- Upper roller of the second pair in a cable stripper. It presses cable onto blades below and pulls it out.
- Datum: midway between the bearings; the gear end is negative.
- Two 6205 bearings (bore 25, width 15) centred at ±235.
- Gear at the negative end: bore 25 H7, hub from -255 to -292, 8 mm key 32 long. Its tooth force is about 0.83 kN, at -267.5.
- Parallel shaft 76 below: a 75.5 diameter barrel from -212 to 38.5, then blades at 50, 72, 100, 134 and 180.
- Largest cables over those blades: 11, 16, 21, 30 and 40. At this roller's speed they arrive as if driven at radii 32.9, 30.9, 28.8, 27.48 and 23.4. They must stay taut.
- Thin wire is squeezed between the barrels.
- 106 rpm, 30 N m; up to 1.9 kN on the bearing at the positive end.
- 500 a year.

The cable has to be pulled slightly, never pushed back. I therefore set each groove root at the first half millimetre that leads the arriving radius by at least 0.05 mm: 33, 31, 29, 28 and 23.5. For the 30 mm cable 27.5 would fall short: it leads 27.48 by only 0.02 mm, which turning tolerances can undo, and the cable may then go slack. Its root is therefore 28, which leads by 1.9 %. The other roots lead by only 0.1 to 0.2 mm, so their tolerance must lie upward only. The grooves are round, with a radius 0.5 to 2 mm larger than their largest cable's, and their edges are rounded 0.8 so that they don't cut the jacket.

The barrel is 75.5 in diameter, which leaves 0.5 mm to the barrel below. Its long plain part is knurled to grip thin wire.

The roller is turned from C45 between centres, and its barrel is induction hardened against wear. Strength is no issue: the gear's 0.83 kN x 32.5 mm on the 24.4 mm grinding relief at its bearing gives 19 N/mm².

The seats are 25 k6 against 32 mm necks. The gear end has a keyway 4 deep, and the free end stops after a circlip groove.

The model, in FreeCAD:

```python
"""Outfeed roller. Its long plain part is knurled."""

import math
import FreeCAD as App
import Part
from FreeCAD import Vector

CHAMFER = 1
SMALL_CHAMFER = 0.5
CENTRES = 76
HOUSING_Y = 235
BEARING_BORE = 25
BEARING_W = 15
SHOULDER_Y, SEAT_END_Y, BARREL_Y = HOUSING_Y - BEARING_W / 2, HOUSING_Y + BEARING_W / 2, 212
JOURNAL_D = 25.01
STUB_D = 24.98
NECK_D = 32
NECK_R = 2
RELIEF_R, RELIEF_DEPTH, CENTRE_D, CENTRE_ANGLE = 1, 0.3, 6.3, 60  # grinding reliefs and centre holes
CIRCLIP_GROOVE, CIRCLIP_SLOT = 23.9, 1.3  # DIN 471 25 x 1.2
OUTFEED_D = 75.5
BLADE_D = 70
MIDDLE_BLADE_D = 66
SMALL_BLADE_D = 62
END_BLADE_D = 54
UNDER_BLADE_D = 50
CHANNELS = [(180, 27, 44, 40), (134, 18, 32, 30), (100, 14, 23, 21), (72, 9.5, 17, 16), (50, 7, 12, 11),
            (33, 5.7, 9, 8.5), (16, 4.8, 8, 6.5), (-1, 3.8, 7, 5.5), (-18, 2.8, 5, 4.5), (-31, 1.9, 4, 3.5), (-44, 1.4, 3, 2.5)]
GROOVE_EDGE_R = 0.8
VEE_SLOPE = 30  # the infeed roller's large channels are vees with knurled flanks
CHANNEL_BLADES = [END_BLADE_D, SMALL_BLADE_D, MIDDLE_BLADE_D, BLADE_D, BLADE_D, SMALL_BLADE_D, MIDDLE_BLADE_D, MIDDLE_BLADE_D, BLADE_D, BLADE_D, BLADE_D]
UPPER_BLADES = {c[0]: d for c, d in zip(CHANNELS, CHANNEL_BLADES)}
LOWER_BLADES = dict(zip(UPPER_BLADES, (UNDER_BLADE_D, SMALL_BLADE_D, MIDDLE_BLADE_D, BLADE_D, BLADE_D)))
TWICE_CUT = len(LOWER_BLADES)
KEY_W = 8
KEY_H = 7
KEY_DEPTH = 4
KEYWAY_R = 0.5
SHORT_KEY = 32
FREE_END, GEAR_END = 247, 293  # shaft ends
GEAR_KEY_Y = 274
INFEED_N = 19
OUTFEED_N = 18
LEAST_LEAD = 0.05  # of a groove's root over the arriving radius: turning tolerances would undo less
Z = Vector(0, 0, 1)
SIDES = (-1, 1)


def groove_root(channel):
    """From the infeed roller's axis to the channel's largest cable."""
    return CENTRES - UPPER_BLADES[channel[0]] / 2 - channel[1]


def turned(points):
    """Solid turned about Z from a half section, given as radii and places."""
    outline = [Vector(r, 0, y) for r, y in points]
    return Part.Face(Part.makePolygon(outline + outline[:1])).revolve(Vector(0, 0, 0), Z, 360)


def round_groove(root, y, width):
    return Part.makeTorus(root + width / 2, width / 2, Vector(0, 0, y), Z)


def rims(shape, d, reach):
    """Round edges of that diameter, up to reach from the middle of the roller."""
    return [e for e in shape.Edges if len(e.Vertexes) == 1
            and abs(math.hypot(e.Vertexes[0].X, e.Vertexes[0].Y) - d / 2) < 0.001
            and abs(e.Vertexes[0].Z) < reach]


def relief(d, shoulder, side):
    """The grinding wheel's run-out, on that side of a shoulder."""
    return round_groove(d / 2 - RELIEF_DEPTH, shoulder + side * RELIEF_R, 2 * RELIEF_R)


def keyway(y, length, d=BEARING_BORE):
    x, r = d / 2 - KEY_DEPTH, KEY_W / 2
    low, high = y - length / 2 + r, y + length / 2 - r
    outline = Part.Wire([
        Part.LineSegment(Vector(x, -r, low), Vector(x, -r, high)).toShape(),
        Part.Arc(Vector(x, -r, high), Vector(x, 0, high + r), Vector(x, r, high)).toShape(),
        Part.LineSegment(Vector(x, r, high), Vector(x, r, low)).toShape(),
        Part.Arc(Vector(x, r, low), Vector(x, 0, low - r), Vector(x, -r, low)).toShape(),
    ])
    slot = Part.Face(outline).extrude(Vector(KEY_H, 0, 0))
    return slot.makeFillet(KEYWAY_R, [e for e in slot.Edges if e.BoundBox.XMax < x + KEYWAY_R])


def drive_radius(channel):
    """Where the flanks of a vee touch its largest cable."""
    return groove_root(channel) + channel[3] / 2 * (1 - math.cos(math.radians(VEE_SLOPE)))


def outfeed_grooves():
    """Each root leads the vee before it by the least lead or more, to the next half millimetre of radius."""
    return [(math.ceil(2 * (drive_radius(channel) * OUTFEED_N / INFEED_N + LEAST_LEAD)) / 2, channel[0], channel[2]) for channel in CHANNELS[:TWICE_CUT]]


def roller_body(d, grooves):
    """Barrel and necks. Grooves: root radius, place and width; their edges are rounded."""
    half = [
        (0, SHOULDER_Y),
        (NECK_D / 2 - SMALL_CHAMFER, SHOULDER_Y),
        (NECK_D / 2, SHOULDER_Y - SMALL_CHAMFER),
        (NECK_D / 2, BARREL_Y),
        (d / 2 - CHAMFER, BARREL_Y),
        (d / 2, BARREL_Y - CHAMFER),
    ]
    body = turned([(r, -y) for r, y in half] + half[::-1])
    body = body.cut([round_groove(*groove) for groove in grooves])
    body = body.makeFillet(GROOVE_EDGE_R, rims(body, d, BARREL_Y - 2 * CHAMFER))
    return body.makeFillet(NECK_R, rims(body, NECK_D, BARREL_Y + NECK_R))


body = roller_body(OUTFEED_D, outfeed_grooves())

cone = CENTRE_D / 2 / math.tan(math.radians(CENTRE_ANGLE / 2))
bar = turned([
    (0, -GEAR_END + cone),
    (CENTRE_D / 2, -GEAR_END),
    (STUB_D / 2 - CHAMFER, -GEAR_END),
    (STUB_D / 2, -GEAR_END + CHAMFER),
    (STUB_D / 2, -SEAT_END_Y),
    (JOURNAL_D / 2, -SEAT_END_Y),
    (JOURNAL_D / 2, SEAT_END_Y),
    (CIRCLIP_GROOVE / 2, SEAT_END_Y),
    (CIRCLIP_GROOVE / 2, SEAT_END_Y + CIRCLIP_SLOT),
    (STUB_D / 2, SEAT_END_Y + CIRCLIP_SLOT),
    (STUB_D / 2, FREE_END - CHAMFER),
    (STUB_D / 2 - CHAMFER, FREE_END),
    (CENTRE_D / 2, FREE_END),
    (0, FREE_END - cone),
])
bar = bar.cut([relief(BEARING_BORE, s * SHOULDER_Y, s) for s in SIDES])
bar = bar.fuse(body).removeSplitter()

result = bar.cut(keyway(-GEAR_KEY_Y, SHORT_KEY))
Part.show(result)
```
